Keep a 15 mm toothed belt on its pulley. One of these goes at each end of the pulley on a servo motor's shaft, so 12,000 a year.

The pulley is 30.7 mm across, and the belt's back stands about 1.7 mm above it. The shaft is 14 mm, plain at one end of the pulley and threaded M14 at the other; its key doesn't reach either position. One piece is clamped between the pulley and a 20 mm spacer, the other between the pulley and a nut 21 mm across flats. Behind the inner one the motor's face leaves a space 47 mm across and 4.5 mm deep, measured from the pulley's end.

The belt drifts sideways and rubs lightly at up to 6,000 rpm. Workshop air, some damp.

The belt must meet a smooth slope and not a raw edge. A dished disc does this, blanked, flared and pierced from 1 mm DC01, then plated against damp.

The middle is flat to about 27.7 mm, so pulley, spacer and nut clamp on flat metal. Outside that the disc flares away from the belt at 15 degrees, through a generous bend, and guides a drifting belt back. The rim is 36.5 mm across. It stands 2.9 mm above the pulley and so 1.2 mm above the belt's back.

The flare makes the disc only about 2 mm deep, well inside the space in front of the motor. The bore is 14.2 mm, which slips over both the plain shaft and the thread. It needs no keyway, since clamping alone drives it. One part serves both ends, turned round.

The part in FreeCAD (millimetres):

```python
"""Pulley flange."""

import FreeCAD as App
import Part
from FreeCAD import Vector
from math import radians, sin, tan

GUIDE_D, GUIDE_FLAT_D, GUIDE_T, GUIDE_FLARE, GUIDE_BORE = 36.5, 29, 1, 15, 14.2


def slope(length, angle):
    return length * tan(radians(angle))


def bent_line(start, corner, end, radius):
    """The edges from start to end by way of a corner rounded to that radius."""
    to_start = (start - corner).normalize()
    to_end = (end - corner).normalize()
    half = to_start.getAngle(to_end) / 2
    first = corner + to_start * (radius / tan(half))
    last = corner + to_end * (radius / tan(half))
    middle = corner + (to_start + to_end).normalize() * (radius / sin(half) - radius)
    return [Part.LineSegment(start, first).toShape(),
            Part.Arc(first, middle, last).toShape(),
            Part.LineSegment(last, end).toShape()]


def lathe(edges):
    """Revolves a closed profile in the XZ plane, its edges in order, about z."""
    profile = Part.Face(Part.Wire(edges))
    return profile.revolve(Vector(0, 0, 0), Vector(0, 0, 1), 360)


def guide_faces(rim):
    """The pulley flange's two faces, from the bore out to that radius."""
    bore, knee, bend = GUIDE_BORE / 2, GUIDE_FLAT_D / 2, 4 * GUIDE_T
    back = knee - slope(GUIDE_T, GUIDE_FLARE / 2)
    return (bent_line(Vector(bore, 0, 0), Vector(knee, 0, 0),
                      Vector(rim, 0, slope(rim - knee, GUIDE_FLARE)), bend + GUIDE_T),
            bent_line(Vector(bore, 0, GUIDE_T), Vector(back, 0, GUIDE_T),
                      Vector(rim, 0, GUIDE_T + slope(rim - back, GUIDE_FLARE)), bend))


belt_side, back = guide_faces(GUIDE_D / 2)
bore_side = Part.makeLine(Vector(GUIDE_BORE / 2, 0, 0), Vector(GUIDE_BORE / 2, 0, GUIDE_T))
rim_side = Part.makeLine(belt_side[-1].Vertexes[-1].Point, back[-1].Vertexes[-1].Point)
flange = lathe([*belt_side, rim_side, *back[::-1], bore_side])

result = flange
Part.show(result)
```
